- One of three posts on which a light sprung plate slides up and down.
- Datum: top face of the gripper's body.
- Foot: a 3.0 mm seat, 2 mm deep, with an M2 thread below it.
- An M2 × 12 screw runs through from above and clamps the post. Its 3.8 mm head is the plate's upper stop.
- Around it: a 3.2 mm thick cover with a 4.5 mm hole, and a spring of 3.6 mm inside diameter, 6.5 mm long when free.
- The plate is 1.8 mm thick with a 3.15 mm hole. It must move 1.9 mm between the cover and the screw head.
- The three springs push with 3.4 N at most. Oily air.
- 1,200 a year.

The length is a sum: 2 mm in the seat, 3.2 mm of cover, 1.9 mm of travel and 1.8 mm of plate make 8.9 mm. The screw then clamps the post, not the plate, and 3.1 mm of it reaches into the body's thread.

With 2.95 mm outside, one diameter serves all along. It fits the seat, leaves the plate 0.2 mm to slide and stays clear of the spring. The bore is 2.1 mm for the M2 screw.

The top stands 6.9 mm above the body, 0.4 mm higher than the free spring. During assembly the plate finds the posts before it meets the springs, helped by a 0.15 mm chamfer.

Side loads are tiny, so free-cutting 11SMnPb30 is strong enough. It is turned, drilled and parted from bar, then blackened.

CAD program (FreeCAD, mm):

```python
"""Guide post, drawn upward from its foot, which sits 2 mm below the top face of the body."""

import FreeCAD as App
import Part
from FreeCAD import Vector

COVER_T = 3.2
EJECTOR_LIFT = 1.9
EJECTOR_T = 1.8
POST_SEAT_D, POST_SEAT_DEPTH = 3, 2  # each post is piloted in the body
POST_D, POST_BORE, POST_LEAD = POST_SEAT_D - 0.05, 2.1, 0.15
POST_L = POST_SEAT_DEPTH + COVER_T + EJECTOR_LIFT + EJECTOR_T

post = Part.makeCylinder(POST_D / 2, POST_L)
top_edges = [e for e in post.Edges if e.BoundBox.ZMin > POST_L / 2]
post = post.makeChamfer(POST_LEAD, top_edges)
post = post.cut(Part.makeCylinder(POST_BORE / 2, POST_L + 2, Vector(0, 0, -1)))

result = post
Part.show(result)
```
